The upper link of a robot arm is a milled trough, open at the top, and it needs a part that ties its walls together and takes the screws of a thin lid. Its axes are 106 mm apart; with the elbow axis as origin and x toward the wrist, the trough has inner radii of 25.5 mm at the elbow and 24 mm at the wrist. Four ribs with M3 threads, at x = 29 and 67 mm and y = ±20.5 mm, end 4.8 mm below the rim on which the lid lies. The lid has M3 clearance holes at x = 12 and 97.5 mm, y = ±12.5 mm. A vacuum tube runs from axis to axis just under the lid. The two screws that tighten the belt stand at x = 48 mm, about 3 and 11 mm to one side, and must be reached with only the lid off.

A flat frame does all of this. I cut it by laser from 4.76 mm sheet of 6061, which brings it level with the rim and is thick enough for M3 threads. The outline follows the trough with 0.5 mm of play, so it drops in.

Four countersunk M3 screws hold it to the ribs. Their heads have to be flush, as the lid lies directly on top. With the deck in place the two walls can't spread or shear against each other as freely as in an open trough.

One slot, 14 mm wide and 134 mm long, gives the tube its way from axis to axis inside the deck's own thickness. A wider window in the middle, 28 x 68 mm, lets a key down to the belt's tightening screws, so the deck stays on for service. At least 9 mm of metal remains round the ends. The deck is drilled, tapped and anodised after cutting.

The part in build123d (millimetres):

```python
"""Upper deck."""

import math
from build123d import *

def corners(dx, dy, at=(0, 0)):
    return [(at[0] + sx * dx / 2, at[1] + sy * dy / 2) for sx in (-1, 1) for sy in (-1, 1)]


CLEAR = {2: 2.4, 2.5: 2.9, 3: 3.4, 4: 4.5, 5: 5.5}  # clearance holes
SINK = {2: 4.6, 3: 6.8}  # countersinks for ISO 10642 heads
HEAVY = 4.76
LINK = 106  # shoulder to elbow, and elbow to wrist
UPPER_POCKET = (25.5, 24)
UPPER_DECK_SCREWS = corners(38, 41, (48, 0))
UPPER_LID_SCREWS = [(x, y) for x in (12, LINK - 8.5) for y in (-12.5, 12.5)]
UNDER = (Align.CENTER, Align.CENTER, Align.MAX)


def top(points, z):
    """Places on a face that looks up. Their z points out of the face."""
    return [Pos(x, y, z) for x, y in points]


def drill(places, d, depth):
    with Locations(*places):
        Cylinder(d / 2, depth, align=UNDER, mode=Mode.SUBTRACT)


def countersink(places, depth, d=3):
    drill(places, CLEAR[d], depth)
    with Locations(*places):
        Cone(CLEAR[d] / 2, SINK[d] / 2, (SINK[d] - CLEAR[d]) / 2, align=UNDER, mode=Mode.SUBTRACT)


def teardrop(radii):
    """The outline round two circles, LINK apart."""
    lean = math.degrees(math.acos((radii[0] - radii[1]) / LINK))
    with BuildSketch() as outline:
        with BuildLine():
            near = CenterArc((0, 0), radii[0], lean, 360 - 2 * lean)
            far = CenterArc((LINK, 0), radii[1], -lean, 2 * lean)
            Line(near @ 1, far @ 0)
            Line(far @ 1, near @ 0)
        make_face()
    return outline.sketch


with BuildPart() as deck:
    with BuildSketch():
        add(teardrop([r - 0.5 for r in UPPER_POCKET]))
        with Locations((LINK / 2, 0)):
            SlotCenterToCenter(LINK + 14, 14, mode=Mode.SUBTRACT)
            SlotCenterToCenter(40, 28, mode=Mode.SUBTRACT)
    extrude(amount=HEAVY)
    countersink(top(UPPER_DECK_SCREWS, HEAVY), HEAVY)
    drill(top(UPPER_LID_SCREWS, HEAVY), 3, HEAVY)

result = deck.part
```
